It carries the front wheel of a light robot car and must swing round by itself when the car turns or reverses. Heights are above the floor.

- Swivel pin, vertical, greased steel: a 5 mm collar ends at 16.8, the shank is 3 mm down to 12.3, then 2 mm. A clip, 4 across, sits from 10.3 to 10.7; the pin ends at 9.6.
- The pin's step at 12.3 carries the car's weight.
- Wheel: an 11 mm ball with 5 mm hubs, 13.8 wide in all, axle at 5.5.
- Two nylon push rivets form the axle. Their smooth 3 mm necks turn in the fork, and the undersides of their heads are 18 apart.
- Above a height of 12, stay within 12 of the pin's axis: sensors hang there.
- Load: 40 N horizontal at the axle, from a step.
- 3,000 a year.

This part turns on the pin, and the rivets turn in it, so it is moulded in acetal, which slides well on steel and nylon.

The wheel trails the pin by 6, which makes it swing round. That also keeps the ball about 0.7 clear of the bearing and the clip; with 5 of trail it would pass the clip by less than 0.2.

The bearing is 5.5 long, in a 6.4 boss under a 2 mm crown. Its bore steps from 3.2 to 2.2, and the pin's step stands on the floor between them.

Two cheeks run down to the axle. With 1° of draft they thin from 1.9 to about 1.5 there, and stand 0.26 off the wheel's hubs and 0.3 inside the rivets' heads. In a knock each takes 20 N × 9 = 180 N mm at the crown, where it is nearly 10 wide: 6 MPa. With the wheel crosswise the cheeks bend the thin way, to about 31 MPa, half of acetal's strength. The axle holes are 3.25, with lead-ins.

The part in build123d (millimetres):

```python
"""Caster fork."""

from math import acos, atan2, cos, degrees, hypot, radians, sin, tan
from build123d import *

RUNNING = 0.25                  # play of the mouldings
DRAFT, ROOT_R = 1, 0.4           # of the mouldings
PCB = 1.6
DECK = 20.5                     # top of the carrier board
BELLY = DECK - PCB
BALL_D = 11
TRAIL = 6
BASE_T = 1.5
COLLAR_H = 0.6
COLLAR_GAP = 0.3
KINGPIN_D, KINGPIN_TIP_D = 3, 2     # the fork bears on the step between the two
KINGPIN_PLAY = 0.2
SWIVEL_L, SWIVEL_FLOOR, SWIVEL_BOSS_D = 5.5, 1.3, 6.4   # the fork's bearing
FORK_TOP = BELLY - BASE_T - COLLAR_H - COLLAR_GAP
THRUST_Z = FORK_TOP - SWIVEL_L + SWIVEL_FLOOR
FORK_HALF, CHEEK_T, CROWN_T, CROWN_HALF, EYE_R = 8.9, 1.9, 2, 4.5, 3.3
RIVET_D = 3


def both(x, y):
    return [(x, y), (-x, y)]


def toward(point, length, angle):
    return point[0] + length * cos(radians(angle)), point[1] + length * sin(radians(angle))


def near(shapes, point):
    return shapes.sort_by_distance((*point, 0))[0]


def tangent_point(point, centre, radius, side):
    """Where a line from the point touches the circle."""
    dx, dy = point[0] - centre[0], point[1] - centre[1]
    return toward(centre, radius, degrees(atan2(dy, dx) + side * acos(radius / hypot(dx, dy))))


def symmetric(half):
    return half + [(-x, y) for x, y in reversed(half)]


def fork_profile():
    """A cheek, in (y, z)."""
    eye, front, rear = (-TRAIL, BALL_D / 2), (-CROWN_HALF, FORK_TOP), (CROWN_HALF, FORK_TOP - CROWN_T)
    a, b = tangent_point(front, eye, EYE_R, 1), tangent_point(rear, eye, EYE_R, -1)
    with BuildSketch() as profile:
        with BuildLine():
            Polyline(b, rear, (CROWN_HALF, FORK_TOP), front, a)
            ThreePointArc(a, toward(eye, EYE_R, 240), b)
        make_face()
    return profile.sketch


profile, under, lean = fork_profile(), FORK_TOP - CROWN_T, tan(radians(DRAFT))
half = [(FORK_HALF - CHEEK_T, under), (FORK_HALF - CHEEK_T + under * lean, 0), (FORK_HALF - FORK_TOP * lean, 0), (FORK_HALF, FORK_TOP)]
with BuildPart() as fork:
    with BuildSketch(Plane.XZ) as legs:
        Polygon(*symmetric(half), align=None)
        fillet([near(legs.vertices(), p) for p in both(*half[0])], 0.8)
    extrude(amount=2 * TRAIL, both=True)
    extrude(Plane.YZ * profile, amount=FORK_HALF, both=True, mode=Mode.INTERSECT)
    with BuildSketch(Plane.XY.offset(under)):
        Circle(SWIVEL_BOSS_D / 2)
    extrude(amount=CROWN_T - SWIVEL_L, taper=DRAFT)
    fillet(fork.edges().filter_by(GeomType.CIRCLE).sort_by_distance((SWIVEL_BOSS_D / 2, 0, under))[0], ROOT_R)
    with Locations((0, 0, FORK_TOP)):
        CounterSinkHole((KINGPIN_D + KINGPIN_PLAY) / 2, (KINGPIN_D + KINGPIN_PLAY) / 2 + 0.3, FORK_TOP - THRUST_Z, counter_sink_angle=90)
        Hole((KINGPIN_TIP_D + KINGPIN_PLAY) / 2)
    for s in (1, -1):
        with Locations(Plane((s * (FORK_HALF - (FORK_TOP - BALL_D / 2 - EYE_R) * lean), -TRAIL, BALL_D / 2), z_dir=(s, 0, 0))):
            CounterSinkHole((RIVET_D + RUNNING) / 2, (RIVET_D + RUNNING) / 2 + 0.4, CHEEK_T, counter_sink_angle=90)

result = fork.part
```
